On the turning head of an air-balanced arm, one part carries the filter, regulators and valves beside a steel side plate 180 mm wide. Measured from the middle of that plate's lower edge (x forward, z up), the plate offers M6 threads at x −72, z 260 and 395. The filter-regulator sits at (−207, 398) and three regulators at x −130, z 448, 515 and 582; each has two M6 threads in its back, 36 mm apart in x. Three valves at x −72, −18 and 36, z 166, take M5 screws from the front, 26 mm apart; a connector at (−18, 217) takes two, 130 mm apart. Bearing flanges of 104 mm at (0, 445) and (0, 605), one of 78 mm at (0, 275) and a 25 mm plug at (−42, 130) must stay clear. The units weigh 2 kg, hoses may tug with 100 N up to 50 mm from a unit's middle, and 25 are needed yearly.

All the units can share one plane, so this is one flat plate: 6 mm S235, laser-cut, zinc-plated, its edges broken by 0.5 mm on the mill.

The outline follows the neighbours. Its front edge runs at x −58, 6 mm clear of the large flanges. Below the small flange it widens to x 60 for the valves, and its lower edge at z 146 clears the plug.

The filter and regulators hang behind the side plate's edge, where their backs can be reached, so they get 6.6 mm clearance holes and screws from behind. The valves and connector lie over the side plate, where no nut can be fitted; their eight holes are tapped M5 in the panel.

The filter's arm is 45 mm high. A 100 N tug 50 mm beyond the filter's middle, and so 92 mm from the arm's root, gives 9,200 / 270 = 34 MPa.

The part in build123d (millimetres):

```python
"""Valve panel. From the middle of the side plate's lower edge, X is forward and Y is up; the units sit on the face at z = 0, and the other face lies on the side plate."""

from build123d import *

CLEAR = {5: 5.5, 6: 6.6, 8: 9, 10: 11, 12: 13.5, 16: 17.5, 20: 22}
EDGE = 0.5
PANEL_T, PANEL_SCREWS = 6, [(-72, 260), (-72, 395)]
PANEL_OUTLINE = [(60, 146, 5), (60, 232, 5), (-58, 232, 10), (-58, 540, 5), (-100, 615, 5), (-165, 615, 5), (-165, 420, 5), (-240, 420, 5), (-240, 375, 5), (-115, 375, 5),
                 (-115, 245, 5), (-95, 245, 5), (-95, 146, 5)]
FILTER_AT, REGULATORS_AT, VALVE_SCREWS = (-207, 398), [(-130, z) for z in (448, 515, 582)], 36
HEAD_VALVE_SCREWS = 26
HEAD_VALVES_AT = (-18, 166)
HEAD_VALVE_PITCH = 54
CONNECTOR_SCREWS = 130
CONNECTOR_H = 217
MIDDLE = [(0, 0)]


def outline(corners, plane=Plane.XY):
    """A closed outline; a corner's third number is its radius."""
    points = [c[:2] for c in corners]
    if sum(a[0] * b[1] - b[0] * a[1] for a, b in zip(points, points[1:] + points[:1])) < 0:
        points.reverse()
    with BuildSketch(plane) as sketch:
        Polygon(*points, align=None)
        for x, y, r in (c for c in corners if len(c) == 3):
            fillet(sketch.vertices().sort_by_distance((x, y, 0))[0], r)
    return sketch.sketch


def holes(d, points=MIDDLE, plane=Plane.XY, depth=None):
    with Locations(plane), Locations(*points):
        Hole(d / 2, depth)


def break_edges(part, t, size=EDGE):
    """Chamfers both edges of every cut face of a plate, sheet or tube whose wall is t."""
    normals = {}
    for face in part.faces():
        for edge in face.edges():
            normals.setdefault(edge, []).append(face.normal_at(edge @ 0.5))
    chamfer([edge for edge, n in normals.items() if abs(n[0].dot(n[-1])) < 0.5 and abs(edge.length - t) > 0.05], size)


def grid(dx, dy, at=(0, 0)):
    """Four corners of a rectangle, or two ends of a line if one side is 0."""
    return [(at[0] + x, at[1] + y) for x in sorted({-dx / 2, dx / 2}) for y in sorted({-dy / 2, dy / 2})]


HEAD_VALVE_SPOTS = [(HEAD_VALVES_AT[0] + k * HEAD_VALVE_PITCH, HEAD_VALVES_AT[1]) for k in (-1, 0, 1)]
CONNECTOR_AT = (HEAD_VALVES_AT[0], CONNECTOR_H)
HEAD_VALVE_HOLES = [h for place in HEAD_VALVE_SPOTS for h in grid(HEAD_VALVE_SCREWS, 0, place)] + grid(CONNECTOR_SCREWS, 0, CONNECTOR_AT)

with BuildPart() as p:
    extrude(outline(PANEL_OUTLINE), PANEL_T)
    break_edges(p, PANEL_T)
    holes(CLEAR[6], PANEL_SCREWS + [h for at in (FILTER_AT, *REGULATORS_AT) for h in grid(VALVE_SCREWS, 0, at)])
    holes(5, HEAD_VALVE_HOLES)

result = p.part
```
